In a claw crane's solenoid gripper, this is the moving core that pulls the fingers shut over a 21.5 mm stroke, as evenly as possible. It rests on top of a bronze bush (bore 14 mm, outside 16 mm, 20 mm long) and rises inside a brass sleeve of 16.5 mm bore to a 7 mm wide brass stop 54.5 mm above the bush's top, set in a steel pole that will be bored to match it; the flux returns through a steel ring around the bush. Below, a 12 mm thick finger hub hangs from it on an M4 screw 20 mm long, with the hub's top 52 mm under the bush's top when open; 500 a year, indoors, unoiled.

The core has to carry flux, so it is steel, and 11SMnPb30 turns quickly. Chrome gives it a hard skin for the bronze and keeps the visible stem bright.

The room less the stroke, 54.5 - 21.5, makes the body 33 mm long. A flat end would face a 21.5 mm air gap at the start. I cone the top 12 mm from 16.2 down to 7.5 mm, about 20 degrees a side. The pole can then reach down around the cone, toward the core, so the pull starts stronger and rises less steeply.

The stem is thick, 13.92 mm, because the flux comes back through it. It has 0.08 mm of play in the bush, while the body has 0.3 mm in the sleeve, so the bush does the guiding at first. But 0.08 mm over the bush's 20 mm lets the core lean: the upper edge of the body's straight part can stand 0.12 mm off centre when open and would reach 0.21 mm when shut, with 0.15 mm of room a side. From about 6.5 mm of the stroke on, the brass sleeve can therefore rub and guides the top as well. The step between stem and body rests on the bush and stops the core when it opens.

The stem is 52 mm long, with an M4 thread 10 mm deep in its end; the hub's screw uses 8 mm of it.

CAD program (FreeCAD, mm):

```python
"""Plunger."""

import FreeCAD as App
import Part
from FreeCAD import Vector

CLAW_L = 101
PLUNGER_D = 16.2
PLUNGER_L = 33
PLUNGER_CONE = 12
PLUNGER_TIP = 7.5
STEM_D = 13.92
STEM_BUSH_L = 20
PLUNGER_Z = STEM_BUSH_L - CLAW_L
STAR_Z = -139
STAR_H = 12
STEM_L = PLUNGER_Z - STAR_Z - STAR_H / 2
Z = Vector(0, 0, 1)


def turned(profile):
    """Revolves (radius, z) points about Z."""
    points = [Vector(x, 0, z) for x, z in profile]
    face = Part.Face(Part.makePolygon(points + points[:1]))
    return face.revolve(Vector(0, 0, 0), Z, 360)


def barrel(d, z0, z1, edge=0.4):
    return turned([(0, z0), (d / 2 - edge, z0), (d / 2, z0 + edge), (d / 2, z1 - edge), (d / 2 - edge, z1), (0, z1)])


def blind_hole(d, z, deep):
    """A tapped hole into the end at z; deep is signed."""
    return Part.makeCylinder(d / 2, abs(deep), Vector(0, 0, z), Z * deep)


STEM_THREAD = 10

r = PLUNGER_D / 2
part = turned([(0, 0), (r - 0.2, 0), (r, 0.2), (r, PLUNGER_L - PLUNGER_CONE), (PLUNGER_TIP / 2, PLUNGER_L), (0, PLUNGER_L)])
part = part.fuse(barrel(STEM_D, -STEM_L, 1)).removeSplitter()
part = part.cut(blind_hole(4, -STEM_L, STEM_THREAD))

result = part
Part.show(result)
```
